Four of these keys set picture and volume on a monitor. They sit in the back of the head, so the user finds them by touch. Datum: the key's axis and the rear cover's inner face, z outward, in mm.

The cover is 2 thick, with a plain 9.5 hole for each key, 20 apart. Behind it, a tact switch's plunger, 3.5 across, ends at z = -1.4. It needs 1.6 N over a stroke of 0.3 and pushes the key back.

The key goes in from inside and must not fall out. Cover and switch board may sit a few tenths nearer to each other than drawn, and the switch must still not be held down. It should stay proud of the cover even when pressed. Indoor use, bare fingers. Four per monitor makes 400,000 a year.

At 400,000 a year the key should be one moulding with nothing to add, so it is ABS moulded in its final dark grey, without paint.

The cap is 8.9 mm across, with nearly 0.3 mm of play all round in the hole. It stands 1 mm proud of the cover, so 0.7 mm still shows at full stroke. Its edge is rounded by 0.8 mm for the fingertip.

An 11.5 mm flange, 1 mm thick, keeps the key in; it overlaps the hole by 1 mm a side. At rest it lies 0.4 mm inside the cover. That gap takes up the tolerance between cover and switch board before the switch is pressed.

The cap is hollow, with walls of about 1.3 mm, so its sides don't sink in the mould. A 2.4 mm post in the middle ends at z = -1.4, right on the plunger, and presses it centrally. The post is thicker than the cap's 1.4 mm top, so a shallow sink is likely in the top over it; the key works the same with it.

CAD program (CadQuery, mm):

```python
"""Menu key. z = 0 is the face of the flange that keeps it in the rear cover."""

from math import radians, tan
import cadquery as cq

WALL = 2
KEY_D = 9
KEY_PLAY = 0.4  # between a key's flange and its cover, so that no tolerance holds a switch down


def lean(depth, angle):
    return abs(depth) * tan(radians(angle))


def peg(d, tip, root):
    """A drafted boss or cored hole along z, d across at its tip."""
    radii = (d / 2 + lean(tip - root, 0.6), d / 2)
    if tip < root:
        radii = radii[::-1]
    cone = cq.Solid.makeCone(*radii, abs(tip - root), pnt=cq.Vector(0, 0, min(tip, root)))
    return cq.Workplane(obj=cone)


result = (
    peg(KEY_D - 0.1, WALL + KEY_PLAY + 1, 0)
    .faces(">Z").edges().fillet(0.8)
    .union(cq.Workplane("XY").circle((KEY_D + 2.5) / 2).extrude(-1))
    .cut(peg(KEY_D - 2.6, WALL, -1))
    .union(peg(2.4, -1, WALL + 0.2))
)
```
